Two short members hold the ride's canopy hinges above the rider's shoulders. Each starts at the front face of a 40 mm square steel upright, at x ±180, y 140, z 2,100 (y is rearward). A 40 mm square tie meets its outboard side at y 44.

The hinge plate lies flat against the member's outboard side at x ±200. It is 10 mm thick and has tapped M8 holes at y −56 and y −4, both at z 2,100. The outboard side of that plate is full of moving parts, so its bolts must come from inboard, and nothing may stand out towards the rider's head. Both hinge plates come off for service.

Worst case: someone pushes up with 300 N on the open canopy's edge, 0.8 m ahead of its pivot at y −116. That's 158 N·m on each member at the upright. We build 50 rides a year.

The member is a cantilever with a flat side for the hinge plate. A 40 × 40 × 2.5 mm S235 tube gives about 4.1 cm³, so 158 N·m makes 39 MPa. It's sawn to 220 mm, from the upright's face to y −80, which is 24 mm past the front bolt.

The bolts clamp only the outer wall, through 9 mm holes 24 and 76 mm from the front end. Opposite them the inner wall has 14 mm holes, which let the 13 mm heads of M8 cap screws pass inside. So the heads sit within the tube, nothing projects towards the rider, and tightening can't crush the section.

The holes lie at mid-height of the side walls, where vertical bending hardly stresses them.

The part in CadQuery (millimetres):

```python
"""Top arm. The heads of the hinge plate's bolts pass through the inner wall.

Here z runs rearward from the front end, which is at y -80 on the ride, and +x points outboard.
"""

import cadquery as cq

SIDES = (1, -1)

CLEAR = {3: 3.4, 4: 4.5, 5: 5.5, 6: 6.6, 8: 9, 10: 11, 12: 13.5}
FRAME = (40, 40, 2.5)
FRAME_Y = 160
HALF = FRAME[0] / 2
TOP_ARM_Y = -80
CHEEK_BOLTS = (-56, -4)
section = FRAME
length = FRAME_Y - HALF - TOP_ARM_Y
holes = [(d, y - TOP_ARM_Y, s) for y in CHEEK_BOLTS for s, d in zip(SIDES, (CLEAR[8], 14))]

w, h, wall = section
bore = (
    cq.Workplane("XY")
    .rect(w - 2 * wall, h - 2 * wall)
    .extrude(length)
    .edges("|Z")
    .fillet(wall)
)
piece = (
    cq.Workplane("XY")
    .rect(w, h)
    .extrude(length)
    .edges("|Z")
    .fillet(2 * wall)
    .cut(bore)
)
for diameter, z, side in holes:
    piece = piece.cut(
        cq.Workplane("YZ", origin=(side * w / 2, 0, z))
        .circle(diameter / 2)
        .extrude(1.5 * wall, both=True)
    )

result = piece
```
